- The operator sets this stop by hand to limit a test machine's crosshead. A striker on the crosshead meets it, and the stop carries its rod along until a switch opens.
- Datum: the axis of the upright rod, smooth and 7.94 mm in diameter.
- It must hold anywhere on the rod against 40 N, up or down, and come loose without tools.
- The striker has a flat face with a 10 mm hole round the rod.
- In front is a column wall, its inside 16.5 mm and its outside 23 mm from the axis. An upright slot 5.6 mm wide lies in line with the rod; the hand is outside.
- The stop also carries a pointer outside the slot, which must not swing.
- Behind, the crosshead's face passes 12 mm from the axis.
- 300 a year.

Only a 5.6 mm slot joins hand and stop, so an M4 thumbscrew reaches through it and presses on the rod. Turned with 0.2 N m it clamps with about 250 N. Friction at the screw and at the wall opposite then holds about 75 N, against the 40 N needed.

The body is 19.05 mm square aluminium bar, which leaves 2.5 mm to the passing crosshead. It gives the thumbscrew 5.5 mm of thread before the bore. At 8.1 mm the bore slides on the rod with 0.16 mm of play.

A second thread, M3, sits 11 mm below the first and carries the pointer on a spacer. Two screws in one slot keep stop and pointer from turning.

The body reaches 17 mm below the thumbscrew, which leaves metal round the M3 thread, and 22 mm above it. The flat sawn ends are the striking faces. All holes are drilled in one jig.

The part in build123d (millimetres):

```python
"""Limit stop."""

from math import acos, sin, tan
from build123d import *

UP = (0, 0, 1)
RIGHT = (1, 0, 0)
FORE = (0, -1, 0)
AFT = (0, 1, 0)
STOP_BORE = 8.1
DOG = 19.05
DOG_UP = 22
DOG_DOWN = 17
POINTER_DROP = 11


def at(x=0, y=0, z=0, way=UP):
    """A place whose z points along way: out of the face, for a screw or its hole."""
    return Location(Plane((x, y, z), x_dir=AFT if abs(way[0]) == 1 else RIGHT, z_dir=way))


def outline(corners, plane=Plane.XY):
    """A sketch through corners (u, v), or (u, v, radius) where they are rounded."""
    points, ends, arcs = [Vector(c[0], c[1]) for c in corners], [], []
    for k, (corner, p) in enumerate(zip(corners, points)):
        if len(corner) == 2:
            ends.append((p, p))
            continue
        a, b = (points[k - 1] - p).normalized(), (points[(k + 1) % len(points)] - p).normalized()
        half, r = acos(a.dot(b)) / 2, corner[2]
        ends.append((p + a * (r / tan(half)), p + b * (r / tan(half))))
        arcs.append(Edge.make_three_point_arc(ends[-1][0], p + (a + b).normalized() * (r / sin(half) - r), ends[-1][1]))
    lines = [Edge.make_line(ends[k - 1][1], end[0]) for k, end in enumerate(ends) if (ends[k - 1][1] - end[0]).length > 1e-6]
    face = Face(Wire.combine(lines + arcs, 1e-5)[0])
    return plane * (face if face.normal_at().Z > 0 else -face)


def block(x0, x1, y0, y1, z0, z1, r=0, mode=Mode.ADD):
    corners = [(x, y, r) if r else (x, y) for x, y in ((x0, y0), (x1, y0), (x1, y1), (x0, y1))]
    extrude(outline(corners, Plane.XY.offset(z0)), z1 - z0, mode=mode)


def slab(w, h, z0, z1, r=0, mode=Mode.ADD):
    block(-w / 2, w / 2, -h / 2, h / 2, z0, z1, r, mode)


def boss(d, z0, z1, places=(Location(),), mode=Mode.ADD):
    with Locations(*[place * Pos(0, 0, (z0 + z1) / 2) for place in places]):
        Cylinder(d / 2, z1 - z0, mode=mode)


def bore(d, z0, z1):
    boss(d, z0, z1, mode=Mode.SUBTRACT)


def drill(places, d, depth):
    boss(d, -depth, 0, places, Mode.SUBTRACT)


with BuildPart() as part:
    slab(DOG, DOG, -DOG_DOWN, DOG_UP)
    bore(STOP_BORE, -DOG_DOWN, DOG_UP)
    drill([at(0, -DOG / 2, 0, FORE)], 4, DOG / 2)
    drill([at(0, -DOG / 2, -POINTER_DROP, FORE)], 3, DOG / 2)

result = part.part
```
